One of two facing side plates of an electric landing-gear retract; 1,500 a year. Datum: front lower corner of the inner face. X rearward, Z up, Y outward, mm.
- Trunnion bush Ø8 at X17.5 Z8.6, entering 2.3; 755 N.
- Ø5.14 cross pin, drawn rearward by a screw. Guided by the plate, it turns the trunnion's slotted arm from 45° forward to 45° rearward: 9.8 from the pivot at mid-swing, 13.5 at the ends. There the arm must hold without the screw; 393 N.
- Ø14 drive housing, X34.6 to 73.6, centred at Y−6.4. Its nose widens from Ø11.5 over the first 1.7; from X67.7 its side is flat at Y−0.1. It rocks on a Ø3.94 stub at X70.8 Z18.8, entering 2.2; 250 N.
- Ø5 spacers entering 1, with M3 countersunk screws: X4.2 and X30.8 at Z22.7; X6.7 or X28.3 at Z5.5.
- Rail above the mounting, edge at Y3.6. Countersunk M3 screws from below, X4 and X28.4, Y8.6; 315 N pull.
- Room: X85, Z30, Y14.6.

The rail leaves 3.6 mm, so the plate is 3 mm thick. I mill it from 6061-T6 bar and anodise it. Cam, seats and stub hole are cut in one clamping, because their positions set the motion.

The cam slot is 5.2 mm wide. A 9.8 mm arc about the pivot turns the arm. Blends of 3.4 mm lead into radial ends at ±45°, where the arm pushes square against the slot's side: 393 / (5.14 × 2.5) = 31 MPa.

The bush seat is blind and leaves a 0.7 mm floor that shuts the pivot in. It bears 755 / (8 × 1.7) = 56 MPa.

The housing is wider than the space between the plates, so the tail is relieved to 2.2 mm inside. Round the stub it keeps its full 3 mm for bearing length. Two windows save mass.

The flange is 2.5 mm thick. At its root the screws' pull gives 315 × 5.6 / 33.8 = 52 MPa. Its holes are countersunk from the underside.

The part in build123d (millimetres):

```python
"""Left plate. Origin: the front lower corner of the inner face. Outward, the brief's +Y, is -Y here."""

import math
from build123d import *

LENGTH, WIDTH, HEIGHT = 73.6, 18.8, 26
EDGE = 0.2  # edge break
LEAD_IN = 0.3
PLATE_T = 3
GAP = WIDTH - 2 * PLATE_T
BODY_L = 32.4
FRONT_R, THROAT_R = 3, 4.2
TAIL_T, TAIL_STEP_X = 2.2, 34.2  # the tails are relieved inside for the motor housing, down a 45 degree ramp
RELIEF = PLATE_T - TAIL_T
PAD_R = 2.8  # round the drive's stub the tail keeps its full thickness
TAIL_ROOT_Z, TAIL_SLOPE, TAIL_R = 10.5, 7, 1.5
WINDOW_X = (36.4, 53.3)
WINDOW_L, WINDOW_R, WINDOW_ABOVE, WINDOW_BELOW = 14.3, 2.2, 2.6, 3
FLANGE_T, FLANGE_SPAN, FLANGE_R = 2.5, 38, 4
FLANGE_W = (FLANGE_SPAN - GAP) / 2
FOOT_H = 5  # the edge breaks of both faces start here
MOUNT_INSET, MOUNT_SPAN, MOUNT_D = 4, 30, 3.4  # two M3 clearance holes, ISO 273 medium
MOUNT_CSK_D = 6
MOUNT_HOLES = [(x, (MOUNT_SPAN - GAP) / 2) for x in (MOUNT_INSET, BODY_L - MOUNT_INSET)]
PIVOT_X, PIVOT_Z = 17.5, 8.6
SWING = 90
CAM_R, CAM_BLEND_R, CAM_LOCK_R = 9.8, 3.4, 13.5
SLOT_W = 5.2
LOCK_DX, LOCK_DZ = CAM_LOCK_R * math.sin(math.radians(SWING / 2)), CAM_LOCK_R * math.cos(math.radians(SWING / 2))
SPACER_D, SPACER_SEAT, SPACER_PLAY = 5, 1, 0.06  # the ends sit in shallow seats
UPPER_DX, UPPER_Z, LOWER_DX, LOWER_Z = 13.3, 22.7, 10.8, 5.5
FRAME_HOLES = [(PIVOT_X + side * dx, z) for dx, z in ((UPPER_DX, UPPER_Z), (LOWER_DX, LOWER_Z)) for side in (-1, 1)]
SCREW_HOLE_D, SINK_D, SINK_RIM = 3.2, 6, 0.2  # the countersink lies behind a short bore that takes the head's rim
BUSH_D = 8
BLIND_DEPTH = 2.3
ROCK_X, ROCK_Z = 70.8, 18.8  # axis of the two stubs
STUB_D = 4
BASE = (Align.CENTER, Align.CENTER, Align.MIN)


def corners(sketch, *points):
    """The sketch's vertices nearest to the points."""
    return [sketch.vertices().sort_by_distance((*point, 0))[0] for point in points]


def tail_z(x):
    """Height of the tail's lower edge."""
    return TAIL_ROOT_Z + (x - BODY_L) * math.tan(math.radians(TAIL_SLOPE))


def plate_outline():
    with BuildSketch() as outline:
        Polygon((0, 0), (BODY_L, 0), (BODY_L, TAIL_ROOT_Z), (LENGTH, tail_z(LENGTH)), (LENGTH, HEIGHT), (0, HEIGHT), align=None)
        fillet(corners(outline, (0, HEIGHT)), FRONT_R)
        fillet(corners(outline, (BODY_L, TAIL_ROOT_Z)), THROAT_R)
        fillet(corners(outline, (LENGTH, tail_z(LENGTH)), (LENGTH, HEIGHT)), TAIL_R)
    return outline.sketch


def window_outline(x):
    top, end = HEIGHT - WINDOW_ABOVE, x + WINDOW_L
    with BuildSketch() as window:
        Polygon((x, tail_z(x) + WINDOW_BELOW), (end, tail_z(end) + WINDOW_BELOW), (end, top), (x, top), align=None)
        fillet(window.vertices(), WINDOW_R)
    return window.sketch


def cam_path():
    """The slot: its middle swings the trunnion, its radial ends lock it."""
    pivot = Vector(PIVOT_X, PIVOT_Z)
    along = Vector(LOCK_DX, LOCK_DZ).normalized()
    lock_start = along * math.sqrt(CAM_R**2 + 2 * CAM_R * CAM_BLEND_R)
    arc_end = (lock_start + along.rotate(Axis.Z, 90) * CAM_BLEND_R).normalized() * CAM_R
    front, rear = [[pivot + (side * p.X, p.Y) for p in (along * CAM_LOCK_R, lock_start, arc_end)] for side in (-1, 1)]
    with BuildLine() as path:
        lock = Line(front[0], front[1])
        blend = TangentArc(front[1], front[2], tangent=lock % 1)
        arc = TangentArc(front[2], rear[2], tangent=blend % 1)
        TangentArc(rear[2], rear[1], tangent=arc % 1)
        Line(rear[1], rear[0])
    return path.wire()


def cam_outline():
    with BuildSketch() as slot:
        SlotArc(cam_path(), SLOT_W)
    return slot.sketch


def flange_outline():
    with BuildSketch() as flange:
        Rectangle(BODY_L, FLANGE_W, align=(Align.MIN, Align.MAX))
        fillet(flange.vertices().group_by(Axis.Y)[0], FLANGE_R)
    return flange.sketch


def pad_outline():
    """The corner of the tail that bears the drive's stub."""
    corner = (ROCK_X - PAD_R, ROCK_Z + PAD_R)
    with BuildSketch() as pad:
        with Locations(corner):
            Rectangle(HEIGHT, HEIGHT, align=(Align.MIN, Align.MAX))
        fillet(corners(pad, corner), PAD_R)
    return pad.sketch


def inner_seats():
    """Place, diameter and depth of the blind seats in a plate's inner face."""
    return [*((at, SPACER_D + SPACER_PLAY, SPACER_SEAT) for at in FRAME_HOLES), ((PIVOT_X, PIVOT_Z), BUSH_D, BLIND_DEPTH), ((ROCK_X, ROCK_Z), STUB_D, BLIND_DEPTH)]


inner, outer = Plane.XZ, Plane.XZ.offset(PLATE_T)
with BuildPart() as plate:
    with BuildSketch(inner):
        add(plate_outline())
        for opening in (cam_outline(), *(window_outline(x) for x in WINDOW_X)):
            add(opening, mode=Mode.SUBTRACT)
    extrude(amount=PLATE_T)
    outside, *_, inside = plate.faces().sort_by(Axis.Y)
    chamfer([*outside.edges(), *inside.outer_wire().edges()], EDGE)
    chamfer(plate.faces().sort_by(Axis.Y)[-1].inner_wires().sort_by(Axis.X)[0].edges(), LEAD_IN)
    Box(BODY_L, PLATE_T, FOOT_H, align=(Align.MIN, Align.MAX, Align.MIN))
    extrude(flange_outline(), amount=FLANGE_T)
    with Locations((0, -FLANGE_W, FLANGE_T)):  # edge break along the flange
        Box(2 * BODY_L, EDGE * math.sqrt(2), EDGE * math.sqrt(2), rotation=(45, 0, 0), mode=Mode.SUBTRACT)
    with BuildSketch():  # ramp
        Polygon((TAIL_STEP_X, 0), (TAIL_STEP_X + RELIEF, -RELIEF), (TAIL_STEP_X + RELIEF, 0), align=None)
    extrude(amount=HEIGHT, dir=(0, 0, 1), mode=Mode.SUBTRACT)
    with BuildSketch(inner):  # relief
        with Locations((TAIL_STEP_X + RELIEF, 0)):
            Rectangle(LENGTH, HEIGHT + 1, align=(Align.MIN, Align.MIN))
        add(pad_outline(), mode=Mode.SUBTRACT)
    extrude(amount=RELIEF, mode=Mode.SUBTRACT)
    with Locations(outer), Locations(*FRAME_HOLES):
        Hole(SINK_D / 2, SINK_RIM)
        with Locations((0, 0, -SINK_RIM)):
            CounterSinkHole(SCREW_HOLE_D / 2, SINK_D / 2, PLATE_T, counter_sink_angle=90)
    for at, d, depth in inner_seats():
        with Locations(inner), Locations(at):
            Cylinder(d / 2, depth, align=BASE, mode=Mode.SUBTRACT)
            Cone(d / 2 + LEAD_IN, d / 2, LEAD_IN, align=BASE, mode=Mode.SUBTRACT)
    with Locations(Plane.XY.rotated((180, 0, 0))), Locations(*MOUNT_HOLES):
        CounterSinkHole(MOUNT_D / 2, MOUNT_CSK_D / 2, FLANGE_T, counter_sink_angle=90)
    with Locations(*[(x, -y, FLANGE_T - EDGE) for x, y in MOUNT_HOLES]):
        Cone(MOUNT_D / 2, MOUNT_D / 2 + EDGE, EDGE, align=BASE, mode=Mode.SUBTRACT)

result = plate.part
```
